On each side of a heavy robot's shoulder a 53 kg servo motor drives a reducer on the same axis, and this piece joins the two and closes the reducer's grease space. From the outer face of the reducer's 430 mm flange, a round spigot of 364 mm diameter stands 4 mm proud, an O-ring lies in the face at 188 mm radius, and eighteen M12 screws pass through at 200 mm radius, the first at 10°, clamping adapter and reducer to the robot. The motor's face must lie 33 mm outward; it is 180 mm square with a pilot of 114.3 mm, 4 mm high, and four M12 screws at 100 mm radius on the diagonals. The motor's shaft carries the reducer's input gear, 59 mm in diameter, which goes in through this piece with the motor. The motor hangs out 438 mm and gives 119 N m at peak. Grease is changed from outside with the motor in place; 200 a year.

This is a thick disc with two pilots that must share one axis. I sand cast it in ductile iron, which brings the steps and the 90 mm centre hole near to size, and machine both sides.

The inner face takes the reducer's spigot in a recess 5 mm deep, so the flange seats first. The outer face has the motor's pilot bore, 6 mm deep, and an O-ring groove at 66 mm radius. The motor's weight brings only about 115 N m, but its four M12 need 18 mm of thread, so the middle is 27 mm thick. At the rim 21 mm is enough, and it is faced there for the eighteen screw heads.

Four M10x1 grease ports stand at 152 mm radius on the diagonals, outside the motor's square, so two lie low and two high. Two tapped M12 holes between the rim screws jack the piece off its sealed seat.

The model, in FreeCAD:

```python
"""Motor adapter."""

import math
import FreeCAD as App
import Part
from FreeCAD import Vector

STOCK = 3
LEAD_IN = 0.8
PITCH = {3: 0.5, 4: 0.7, 6: 1, 8: 1.25, 10: 1.5, 12: 1.75, 16: 2, 20: 2.5}
CLEARANCE = {3: 3.4, 4: 4.5, 6: 6.6, 8: 9, 10: 11, 12: 13.5, 16: 17.5, 20: 22}
CORD_WIDTH, CORD_DEPTH = 4, 2.3  # of an O-ring's groove
PILOT_R, PILOT_DEPTH, RING_R, MOTOR_BOLT_R = 57.15, 6, 66, 100  # 180 frame: pilot 114.3, four M12 on 200
ADAPTER_R, ADAPTER_GRIP, ADAPTER_THICK = 220, 21, 33
REDUCER_FRONT_R, REDUCER_FRONT_DEPTH = 182, 5
CASE_BOLT_R, CASE_BOLT_COUNT = 200, 18


def polar(r, angle):
    return r * math.cos(math.radians(angle)), r * math.sin(math.radians(angle))


def circle(z, r, count, start=0.0):
    return [Vector(*polar(r, start + 360 * k / count), z) for k in range(count)]


def turned(profile):
    """Revolves corners (radius, z) about z."""
    points = [Vector(r, 0, z) for r, z in profile]
    face = Part.Face(Part.makePolygon(points + points[:1]))
    return face.revolve(Vector(0, 0, 0), Vector(0, 0, 1), 360)


def sleeve(inner, outer, z0, z1):
    return [(inner, z0), (outer, z0), (outer, z1), (inner, z1)]


def drilled(places, d, depth):
    r = d / 2
    cutter = turned([(0, 0), (r, 0), (r, -depth), (0, -depth - 0.6 * r)])
    return [cutter.translated(place) for place in places]


def tapped(places, size, thread, through=False, pitch=None):
    pitch = pitch or PITCH[size]
    r, mouth = round(size - pitch, 1) / 2, size / 2
    depth = thread + (0 if through else 2 * pitch)
    profile = [(0, 0), (mouth + 0.5, 0), (mouth, -0.5), (mouth, -thread), (r, -thread)]
    if not through:
        profile.append((r, -depth))
    profile.append((0, -depth - 0.6 * r))
    cutter = turned(profile)
    return [cutter.translated(place) for place in places]


def ports(places, wall):
    """M10x1 for DIN 906 plugs."""
    return tapped(places, 10, wall, through=True, pitch=1)


def adapter_casting():
    shoulder = ADAPTER_GRIP + STOCK
    casting = turned([
        (45, 6), (165, 6), (166, -STOCK), (ADAPTER_R, -STOCK),
        (ADAPTER_R - 1, shoulder), (132, shoulder),
        (131, ADAPTER_THICK + STOCK), (46, ADAPTER_THICK + STOCK),
    ])
    for r, radius in ((ADAPTER_R - 1, 5), (132, 3)):
        edges = [e for e in casting.Edges if isinstance(e.Curve, Part.Circle) and abs(e.Curve.Radius - r) < 1e-4]
        casting = casting.makeFillet(radius, edges)
    return casting


ADAPTER_PORTS = circle(ADAPTER_GRIP + STOCK, 152, 4, 45)
ADAPTER_INSIDE = turned([
    (0, -STOCK - 1), (ADAPTER_R + 2, -STOCK - 1), (ADAPTER_R + 2, 0),
    (REDUCER_FRONT_R + LEAD_IN, 0), (REDUCER_FRONT_R, LEAD_IN),
    (REDUCER_FRONT_R, REDUCER_FRONT_DEPTH), (0, REDUCER_FRONT_DEPTH),
])
ADAPTER_OUTSIDE = turned([
    (0, ADAPTER_THICK + STOCK + 1), (134, ADAPTER_THICK + STOCK + 1), (134, ADAPTER_THICK),
    (PILOT_R + LEAD_IN, ADAPTER_THICK), (PILOT_R, ADAPTER_THICK - LEAD_IN),
    (PILOT_R, ADAPTER_THICK - PILOT_DEPTH), (0, ADAPTER_THICK - PILOT_DEPTH),
])
ADAPTER_GROOVE = turned(sleeve(RING_R - CORD_WIDTH / 2, RING_R + CORD_WIDTH / 2, ADAPTER_THICK - CORD_DEPTH, ADAPTER_THICK))
ADAPTER_RIM = (186, ADAPTER_R + 2)
ADAPTER_HOLES = [
    *drilled(circle(ADAPTER_GRIP, CASE_BOLT_R, CASE_BOLT_COUNT, 180 / CASE_BOLT_COUNT), CLEARANCE[12], ADAPTER_GRIP),
    *tapped(circle(ADAPTER_THICK, MOTOR_BOLT_R, 4, 45), 12, 18),
    *tapped(circle(ADAPTER_GRIP, CASE_BOLT_R, 2, 40), 12, ADAPTER_GRIP, through=True),  # to jack it off
]
ADAPTER_TOOLING = ports(ADAPTER_PORTS, 21)

adapter = adapter_casting()
adapter = adapter.cut(turned(sleeve(*ADAPTER_RIM, ADAPTER_GRIP, ADAPTER_THICK)))
for cutter in (ADAPTER_INSIDE, ADAPTER_OUTSIDE, ADAPTER_GROOVE):
    adapter = adapter.cut(cutter)
adapter = adapter.cut(Part.makeCompound(ADAPTER_HOLES + ADAPTER_TOOLING))

result = adapter.removeSplitter()
Part.show(result)
```
